The cam winds a timer's alarm and releases it at zero. Datum: shaft axis, z = 0 on a fixed post's end, angles anticlockwise with the timer at zero. The shaft winds 348° clockwise and runs back.

- Post: radius 2.92. Shaft: 4 mm, turning freely inside the cam.
- Driver finger: at 60°, 2.4 wide, its round end centred at radius 8, z = −0.4 to 0.8. It needs 12° of lost motion and leads the cam in running. The driver's hub starts at z = 1.45.
- Hammer tail: round end of radius 0.8, z = −0.6 to 0.9. Held up, its centre is at radius 11.81, −120.8°; dropped, at 10.56, −115.0°. It starts to drop 3° before zero.
- Alarm arbor's dog: radii 7.3 to 9.3, pushed clockwise from 179.9° against 5 N mm. It ends at z = −0.9; the plate below it at −2.15.
- An oscillating disc passes at radius 11.5.

200,000 a year.

I mould the cam in acetal, which slides well on steel and ABS. Its rim, radius 11, holds the tail up and clears the disc by 0.5 mm.

The notch's floor is at 10.56 − 0.8 = 9.76 mm. The leading flank takes only 3 degrees, so once the tail passes the corner it pushes the cam ahead through its lost motion and falls at once. In the next winding the same flank lifts the tail again. The other side is a gentle ramp of 14 degrees, which cannot hook the tail. The whole notch spans 22 degrees, and 5 degrees of rim remain at full wind.

The finger's slot is 2.4 + 2 × 8 × sin 6° = 4.07 mm wide, which gives the 12 degrees. The cam's dog starts at 180 degrees and reaches 1.25 mm down, 0.3 mm clear of the plate.

A shallow counterbore sits over the post, and the 4.2 mm bore leaves the shaft free. The hub ends 0.25 mm short of the driver.

The part in CadQuery (millimetres):

```python
"""Alarm cam. Here z = 0 is its underside, 0.6 below the post's end; ALARM_Z, CAM_Z and POST_Z count from the timer's back."""

import math
import cadquery as cq

END_PLAY = 0.15
LEAD_IN = 0.3
PLAY = 0.08
POST_R, POST_Z = 3, 18.2  # carries the shaft, the alarm arbor, the cam and the bell
STAR_LEAVES = 7
ALARM_Z = 13.5
CAM_Z = 17.6
PALLET_AT = 11.5
SHAFT_R = 2
ALARM_MODULE, ALARM_TEETH, STRIKE_ANGLE = 0.6, 50, 300
WEB = 1
PAWL_H = 1.4
CAM_R, CAM_T, DOG_ANGLE = 11, 1.2, 5.5
DOG_RADII = 7.3, 9.3  # inside the floor of the cam's notch, so that the arbor's dog passes the hammer's tail at any end play
CAM_HUB_R = 4.3
CAM_HUB_H = 1.8
CAM_PLAY = 0.1
FINGER_AT = 8
FINGER_W = 2.4
FINGER_WAY = 60  # opposite the notch, so that the play of the cam's bore does not shift the release
SNAP = 12  # degrees of lost motion in the finger's slot: the hammer's tail, coming over the notch's corner, throws the cam ahead by so much
NOTCH_LEAD = 3
NOTCH_FLANK, NOTCH_RAMP, NOTCH_W = 3, 14, 22  # degrees; at a full wind 5 of rim are left, and the ramp behind the notch cannot hook the tail
TAIL_WAY = 84
TAIL_R = 0.8
FALL = -8.5


def polar(radius, angle):
    return cq.Vector(radius * math.cos(math.radians(angle)), radius * math.sin(math.radians(angle)))


CAM_SLOT_W = FINGER_W + 2 * FINGER_AT * math.sin(math.radians(SNAP / 2))
PAWL_Z = ALARM_Z + WEB + END_PLAY
STRIKE_AT = ALARM_MODULE * (ALARM_TEETH + STAR_LEAVES) / 2
STRIKE = polar(STRIKE_AT, STRIKE_ANGLE)
RING_WAY = STRIKE_ANGLE + 90
RING = STRIKE - polar(PALLET_AT, RING_WAY)
SHAFT_FROM_HAMMER = cq.Vector(PALLET_AT, STRIKE_AT)


def sector(inner, outer, start, angle, height):
    wedge = (
        cq.Workplane("XY")
        .polyline([(0, 0), polar(2 * outer, start), polar(2 * outer, start + angle)])
        .close()
        .extrude(height)
    )
    return cq.Workplane("XY").circle(outer).circle(inner).extrude(height).intersect(wedge)


def reach(way, swing, radius, far):
    """The point on a ray from the hammer's pivot that lies radius from the set shaft at that swing."""
    along = SHAFT_FROM_HAMMER.dot(polar(1, way + swing))
    return polar(along + far * math.sqrt(along**2 - SHAFT_FROM_HAMMER.Length**2 + radius**2), way)


def tail_end():
    return reach(TAIL_WAY, 0, CAM_R + TAIL_R + 0.01, -1)


dog = CAM_Z - PAWL_Z - PAWL_H - 0.3
held, fallen = (RING + polar(tail_end().Length, TAIL_WAY + RING_WAY + swing) for swing in (0, FALL))
corner, floor = math.degrees(math.atan2(held.y, held.x)) + SNAP + NOTCH_LEAD, fallen.Length - TAIL_R
notch = (floor, NOTCH_FLANK), (CAM_R, 0), (2 * CAM_R, 0), (CAM_R, NOTCH_W), (floor, NOTCH_W - NOTCH_RAMP)

slot = (
    cq.Workplane("XY")
    .box(FINGER_AT + FINGER_W / 2 + 0.3, CAM_SLOT_W, CAM_HUB_H, centered=(False, True, False))
    .edges("|Z")
    .fillet(FINGER_W / 2)
    .cut(cq.Workplane("XY").circle(POST_R + PLAY).extrude(CAM_HUB_H))
    .rotate((0, 0, 0), (0, 0, 1), FINGER_WAY + SNAP / 2)
)

cam = (
    cq.Workplane("XY")
    .circle(CAM_R)
    .extrude(CAM_T)
    .cut(cq.Workplane("XY").polyline([polar(r, corner - a) for r, a in notch]).close().extrude(CAM_T))
    .union(cq.Workplane("XY").circle(floor).extrude(CAM_T))
    .union(cq.Workplane("XY").circle(CAM_HUB_R).extrude(CAM_HUB_H))
    .union(sector(*DOG_RADII, 180, DOG_ANGLE, dog).translate((0, 0, -dog)))
    .cut(cq.Workplane("XY").circle(POST_R + PLAY).extrude(POST_Z - CAM_Z))
    .cut(cq.Workplane("XY").circle(SHAFT_R + CAM_PLAY).extrude(CAM_HUB_H))
    .faces(">Z")
    .edges(cq.selectors.RadiusNthSelector(0))
    .chamfer(LEAD_IN)
    .cut(slot)
)

result = cam
```
